This block in a SCARA's nose holds the roll reducer, two guide bushes, the lift screw's bearing and two tower walls, all parallel. Datum: shaft axis, x backward, z = 0 on the arm's seat.

- Arm: 130 bore, 12 deep; six M8 on a 96 circle from 0°; 8 mm pin at (124, 56), up to z = 22. Room: radius 72 ahead, x to 170 behind.
- Reducer: seat z = 90, flange 142, pilot 122 x 4, twelve M5 on 132 from 15°. Below it, 110 across to z = 62, 100 to z = 51, then 64 on through the arm.
- Bushes 32 x 80 at (68, ±47), from z = 9.8.
- Screw at (108, 0): bearing 40 x 24 from z = 49; cap 68 across seated at z = 75, 2 mm spigot, four M4 on 56 at 45°, a 50 mm bumper on top. Below, a 24 mm spacer down to z = 21, then the belt pulley: 26 mm hub, 70 mm rim with its belt up to z = 13.
- Walls on y = ±66: M6 at x = 100, 134; z = 29, 48, 67. The rails on their inner faces, 15 deep, x = 106 to 122, reach down to z = 81.5.
- Loads: 100 N m roll, 2540 N lift, 3.1 kN sideways on the shaft at z = -551; bumper stop, 120 J in 11 mm, so 11 kN down on average, shared by the cap's bumper and two that land on the reducer.
- 300 yearly.

Parallel axes matter most here: shaft, rods, screw and rails bind if they disagree. So one block of 6061 plate carries every seat, and the reducer, bush and bearing bores and both wall faces are milled in one holding.

The body is 75 high on a 15 mm boss. Since the precise fits all lie within the block, the boss has 0.15 mm of play in the arm; six M8 screws hold it by friction and a slot over the pin sets its angle.

Ahead, the outline follows the reducer's flange at radius 71. Behind, it is 132 wide, the distance between the walls, which leaves 3 mm outside each bush. A 114 room clears the turning reducer down to 12 mm above the body's underside, where the M8 heads bear. Behind x = 90 the top drops to the bearing cap's seat. The M6 wall threads are 14 deep and cut in a jig; the boss is milled from the other side.

The model, in FreeCAD:

```python
"""Spindle housing. Here z = 0 is the body's underside, 15 mm above the arm's seat, the brief's datum; x and y are as in the brief."""

import math
import FreeCAD as App
import Part
from FreeCAD import Vector

UP = Vector(0, 0, 1)
DOWN = Vector(0, 0, -1)
PITCH = {3: 0.5, 4: 0.7, 5: 0.8, 6: 1, 8: 1.25, 10: 1.5, 12: 1.75, 16: 2}
TAP_DRILL = {3: 2.5, 4: 3.3, 5: 4.2, 6: 5, 8: 6.8, 10: 8.5, 12: 10.2, 16: 14}
CLEAR = {3: 3.4, 4: 4.5, 5: 5.5, 6: 6.6, 8: 9, 10: 11}
LEAD_IN = 0.5
DOWEL_D = 8
SLOT_TRAVEL = 2
SLOT_DEPTH = 11
STROKE = 400
ABOVE = 20
OVERTRAVEL = 3  # from each end of the stroke to its bumper
J3_ENDS = [ABOVE - STROKE - OVERTRAVEL, ABOVE + OVERTRAVEL]
FRAME_Z = 543
NOSE_BOSS_H = 27
HOUSING_DOWEL = (124, 56)
TOWER_TOP = 1159
SHEET_T = 1.5
ROD_X = 68
ROD_Y = 47
WAVE_PCD = 132
WAVE_PILOT = 122
WAVE_PILOT_L = 4
WAVE_OUTPUT = 110
HOUSING_H, HOUSING_R, HOUSING_BACK, HOUSING_HALF, HOUSING_CORNER, HOUSING_STEP_X = 75, 71, 146, 66, 6, 90
HOUSING_BOSS, HOUSING_BOSS_H, HOUSING_SEAT, HOUSING_PCD, HOUSING_FLOOR, SPINDLE_BORE = 130, 15, 12, 96, 12, 68
HOUSING_PLAY = 0.15  # off the housing's boss; the precise fits all lie in the housing itself, and its screws hold it by friction
BUSH_D = 32
SCREW_X = 108
BALL_NUT_T = 12
BALL_NUT_BODY = 34
THRUST_BEARING = (17, 40, 24)
THRUST_CAP_D = 68
THRUST_CAP_PCD = 56
THRUST_CAP_T = 5.5
CAP_SPIGOT = 2
CARRIAGE_T = 25
TOP_PLATE_T = 12
BUMPER_T = 10
BUMPER_ROOM = (54, 5)
LOW_BUMPER_T = 25
WALL_LIFT = 2
WALL_SCREW_X, WALL_SCREW_Z = (100, 134), (12, 31, 50)
Z_HOUSING = FRAME_Z + NOSE_BOSS_H - HOUSING_SEAT + HOUSING_BOSS_H
Z_LID = TOWER_TOP - SHEET_T
Z_TOP_PLATE = Z_LID - TOP_PLATE_T
Z_CARRIAGE = Z_TOP_PLATE - BUMPER_T + BUMPER_ROOM[1] - J3_ENDS[1] - CARRIAGE_T
Z_LOW_BUMPER = Z_CARRIAGE + J3_ENDS[0] - BALL_NUT_T - BALL_NUT_BODY - LOW_BUMPER_T
Z_THRUST_CAP = Z_LOW_BUMPER - THRUST_CAP_T
Z_THRUST = Z_THRUST_CAP - CAP_SPIGOT - THRUST_BEARING[2]


def polar(r, angle):
    return r * math.cos(math.radians(angle)), r * math.sin(math.radians(angle))


def ring(pcd, count, start=0):
    return [polar(pcd / 2, start + 360 * k / count) for k in range(count)]


def pair(x, y):
    return [(x, y), (x, -y)]


def level(points, z):
    return [Vector(x, y, z) for x, y in points]


class Holes:
    """Like holes: kind is drill, tap, seat (a close bore), pocket or slot (along x)."""

    def __init__(self, name, kind, d, at, way, depth):
        self.name = name
        self.kind = kind
        self.d = d
        self.at = at
        self.way = way
        self.depth = depth

    @property
    def drilled(self):
        """How deep the full diameter of the drill goes."""
        return self.depth + (3 * PITCH[self.d] if self.kind == "tap" else 0)

    def tools(self):
        r = self.d / 2
        if self.kind == "slot":
            return [slot(self.d).translated(p).extrude(self.way * self.depth) for p in self.at]
        tools = [Part.makeCylinder(r, self.depth, p, self.way) for p in self.at]
        if self.kind == "tap":
            tools += [Part.makeCylinder(TAP_DRILL[self.d] / 2, self.drilled, p, self.way) for p in self.at]
        if self.kind == "seat":
            tools += [Part.makeCone(r + LEAD_IN, r, LEAD_IN, p, self.way) for p in self.at]
        return tools


def slot(d):
    r, c = d / 2, SLOT_TRAVEL / 2
    a, b, e, f = Vector(-c, -r, 0), Vector(c, -r, 0), Vector(c, r, 0), Vector(-c, r, 0)
    sides = [
        Part.LineSegment(a, b),
        Part.Arc(b, Vector(c + r, 0, 0), e),
        Part.LineSegment(e, f),
        Part.Arc(f, Vector(-c - r, 0, 0), a),
    ]
    return Part.Face(Part.Wire([side.toShape() for side in sides]))


RODS = pair(ROD_X, ROD_Y)
HOUSING_SCREWS = ring(HOUSING_PCD, 6)
WAVE_SCREWS = ring(WAVE_PCD, 12, 15)
THRUST_CAP_SCREWS = ring(THRUST_CAP_PCD, 4, 45)
WALL_SCREWS = [(x, z) for x in WALL_SCREW_X for z in WALL_SCREW_Z]
WELL_FLOOR = Z_THRUST_CAP - Z_HOUSING
SCREW_AXIS = [(SCREW_X, 0)]


def at_screw(points):
    return [(SCREW_X + x, y) for x, y in points]


HOUSING_HOLES = [
    Holes("reducer room", "pocket", WAVE_OUTPUT + 4, [Vector(0, 0, HOUSING_H)], DOWN, HOUSING_H - HOUSING_FLOOR),
    Holes("reducer seat", "seat", WAVE_PILOT, [Vector(0, 0, HOUSING_H)], DOWN, WAVE_PILOT_L + 0.5),
    Holes("ball bushes", "seat", BUSH_D, level(RODS, HOUSING_H), DOWN, HOUSING_H),
    Holes("bumper well", "pocket", THRUST_CAP_D + 2, level(SCREW_AXIS, HOUSING_H), DOWN, HOUSING_H - WELL_FLOOR),
    Holes("spacer room", "pocket", 34, level(SCREW_AXIS, WELL_FLOOR), DOWN, WELL_FLOOR),
    Holes("thrust bearing", "seat", THRUST_BEARING[1], level(SCREW_AXIS, WELL_FLOOR), DOWN, Z_THRUST_CAP - Z_THRUST),
    Holes("reducer screws", "tap", 5, level(WAVE_SCREWS, HOUSING_H), DOWN, 15),
    Holes("cap screws", "tap", 4, level(at_screw(THRUST_CAP_SCREWS), WELL_FLOOR), DOWN, 9),
    Holes("spline nut room", "pocket", SPINDLE_BORE, [Vector(0, 0, -HOUSING_BOSS_H)], UP, HOUSING_BOSS_H + HOUSING_FLOOR),
    Holes("housing screws", "drill", CLEAR[8], level(HOUSING_SCREWS, -HOUSING_BOSS_H), UP, HOUSING_BOSS_H + HOUSING_FLOOR),
    Holes("dowel slot", "slot", DOWEL_D, level([HOUSING_DOWEL], 0), UP, SLOT_DEPTH),
]
HOUSING_SIDE_HOLES = [Holes("wall screws", "tap", 6, [Vector(x, s * HOUSING_HALF, WALL_LIFT + z) for x, z in WALL_SCREWS], Vector(0, -s, 0), 14) for s in (1, -1)]


def short_arc(start, centre, end):
    middle = (start - centre) + (end - centre)
    middle.normalize()
    return Part.Arc(start, centre + middle * (start - centre).Length, end)


def housing_outline():
    # the hollow roundings touch both the round nose and the straight sides
    r = 5 * HOUSING_CORNER
    y = HOUSING_HALF + r
    x = math.sqrt((HOUSING_R + r) ** 2 - y ** 2)
    k = HOUSING_R / (HOUSING_R + r)
    corner_x = HOUSING_BACK - HOUSING_CORNER
    corner_y = HOUSING_HALF - HOUSING_CORNER
    right, left = [
        [Vector(k * x, s * k * y, 0), Vector(x, s * HOUSING_HALF, 0), Vector(corner_x, s * HOUSING_HALF, 0), Vector(HOUSING_BACK, s * corner_y, 0)]
        for s in (-1, 1)
    ]
    sides = [
        short_arc(right[0], Vector(x, -y, 0), right[1]),
        Part.LineSegment(right[1], right[2]),
        short_arc(right[2], Vector(corner_x, -corner_y, 0), right[3]),
        Part.LineSegment(right[3], left[3]),
        short_arc(left[3], Vector(corner_x, corner_y, 0), left[2]),
        Part.LineSegment(left[2], left[1]),
        short_arc(left[1], Vector(x, y, 0), left[0]),
        Part.Arc(left[0], Vector(-HOUSING_R, 0, 0), right[0]),
    ]
    return Part.Face(Part.Wire([side.toShape() for side in sides]))


housing = housing_outline().extrude(UP * HOUSING_H)
boss = Part.makeCylinder((HOUSING_BOSS - HOUSING_PLAY) / 2, HOUSING_BOSS_H, Vector(0, 0, -HOUSING_BOSS_H))
boss = boss.makeChamfer(LEAD_IN, [e for e in boss.Edges if e.CenterOfMass.z < -HOUSING_BOSS_H + LEAD_IN])
housing = housing.fuse(boss)
housing = housing.cut(Part.makeBox(HOUSING_BACK, 4 * HOUSING_HALF, HOUSING_H, Vector(HOUSING_STEP_X, -2 * HOUSING_HALF, WELL_FLOOR)))
for holes in HOUSING_HOLES + HOUSING_SIDE_HOLES:
    housing = housing.cut(holes.tools())

result = housing.removeSplitter()
Part.show(result)
```
